A rover's side beam swings on a fixed axle, and this part joins the two. Two are needed a year. Datum: the axle's centre line, at its shoulder; outboard is positive.

The 25 mm axle carries two ball bearings, 25 × 47 × 12 mm, 5.85 kN static; a cap closes them in at 43 mm. The beam's inner face is at 19.05 mm, its underside 41.1 mm above the axis and its top 110.9 mm. Four M6 screws come through it at ±30 mm, 63 and 93 mm above the axis.

A fixed 12 mm pin, 55 mm above the axis, reaches 7.8 mm past the shoulder and must limit the swing to 20° each way, at 150 N·m. The wheels push up with 800 N in a jolt, 94 mm outboard of the bearings' middle. Dusty surroundings.

The jolt gives 75 N·m, so I set the bearings as far apart as the axle allows. With one at each end of a 43 mm boss their centres are 31 mm apart, and each takes about 2.4 kN from the moment plus its share of the 800 N, well under 5.85 kN.

The boss is 72 mm across and passes 5 mm below the beam. Above it a 19.05 mm plate, 95 mm wide, lies flat against the beam and takes the four M6 screws in blind threads. I mill all this from one 6061 block, with both 47 mm seats bored to a light press fit. The boss has no seal of its own and its inner end is open round the axle, and dust would get into open bearings there, so I fit both with rubber seals on both sides (6005-2RS). They are the same size as open ones and carry the same static load, so they need no other seats.

The stop is a curved groove in the inner face, 13 mm wide and 8.5 mm deep. At 150 N·m the pin presses with 2.7 kN, about 29 MPa on the groove's end. A pocket behind the beam saves weight and leaves 5 mm of floor.

CAD program (CadQuery, mm):

```python
"""Hanger. The origin is on the axle's centre line at its shoulder; z (UP here) points outboard, y upward on the rover. BEAM_Z and PIVOT_Z are heights above the ground."""

import math
import cadquery as cq

PITCH = {3: 0.5, 4: 0.7, 5: 0.8, 6: 1, 8: 1.25, 10: 1.5, 12: 1.75, 16: 2}
PRESS = 0.02  # a seat is so much under what is pressed into it
LEAD_IN = 0.5
BEAM_H = 69.85
BEAM_Z = 402
BEAM_TOP = BEAM_Z + BEAM_H / 2
BEAM_ROWS = (-13, 17)
HANGER_BOLT_X = 30
PIVOT_Z = 326
HANGER_W, HANGER_T, HANGER_BOSS_D, HANGER_BOSS_L = 95, 19.05, 72, 43
PIVOT_BEARING = (25, 47, 12)  # 6005-2RS, sealed on both sides against dust: bore, outside and width
STOP_R = 55
STOP_PIN_D = 12
STOP_DEPTH = 8.5
ROCKER_UP = 20


def sin(degrees):
    return math.sin(math.radians(degrees))


def cos(degrees):
    return math.cos(math.radians(degrees))


def mirrored(half):
    """A whole outline from its right half, listed upward."""
    return half + [(-x, y) for x, y in reversed(half)]


def bearing_bore(outside, width, length):
    """A through bore with a bearing seat and its lead-in at each end."""
    r, shoulder = (outside - PRESS) / 2, (outside - 5) / 2
    return (
        cq.Workplane("XZ")
        .polyline([
            (0, 0),
            (r + LEAD_IN, 0),
            (r, LEAD_IN),
            (r, width),
            (shoulder, width),
            (shoulder, length - width),
            (r, length - width),
            (r, length - LEAD_IN),
            (r + LEAD_IN, length),
            (0, length),
        ])
        .close()
        .revolve(360, (0, 0), (0, 1))
    )


def stop_groove(radius, swing, pin_d, depth):
    """The groove in an underside that lets a pin on the y axis swing so far each way."""
    reach = swing - math.degrees(0.5 / radius)
    inner, outer = radius - (pin_d + 1) / 2, radius + (pin_d + 1) / 2
    x, y = sin(reach), cos(reach)
    return (
        cq.Workplane("XY")
        .moveTo(outer * x, outer * y)
        .threePointArc((0, outer), (-outer * x, outer * y))
        .tangentArcPoint((-inner * x, inner * y), relative=False)
        .threePointArc((0, inner), (inner * x, inner * y))
        .tangentArcPoint((outer * x, outer * y), relative=False)
        .close()
        .extrude(depth)
    )


HANGER_BOLTS = [(x, BEAM_Z + z - PIVOT_Z) for x in (-HANGER_BOLT_X, HANGER_BOLT_X) for z in BEAM_ROWS]

top, knee, r = BEAM_TOP - PIVOT_Z, BEAM_TOP - BEAM_H - PIVOT_Z, HANGER_BOSS_D / 2
touch = math.degrees(math.atan2(knee, HANGER_W / 2) - math.acos(r / math.hypot(HANGER_W / 2, knee)))
_, outside, width = PIVOT_BEARING

part = (
    cq.Workplane("XY")
    .polyline(mirrored([(r * cos(touch), r * sin(touch)), (HANGER_W / 2, knee), (HANGER_W / 2, top)]))
    .close()
    .extrude(HANGER_T)
    .edges("|Z")
    .edges(">Y")
    .fillet(3)
    .union(cq.Workplane("XY").circle(r).extrude(HANGER_BOSS_L))
    .cut(bearing_bore(outside, width, HANGER_BOSS_L))
)

# blind tapped holes; the drill goes three pitches deeper
part = (
    part.copyWorkplane(cq.Workplane("XY", origin=(0, 0, HANGER_T)))
    .pushPoints(HANGER_BOLTS)
    .cboreHole(6 - PITCH[6], 6, 14, depth=14 + 3 * PITCH[6])
)

part = part.cut(stop_groove(STOP_R, ROCKER_UP, STOP_PIN_D, STOP_DEPTH))

# a pocket behind the beam
low, high = STOP_R + STOP_PIN_D, top - 6
pocket = (
    cq.Workplane("XY", origin=(0, (low + high) / 2, 5))
    .rect(2 * (HANGER_BOLT_X - 9), high - low)
    .extrude(HANGER_T - 5)
    .edges("|Z")
    .fillet(7)
)

result = part.cut(pocket)
```
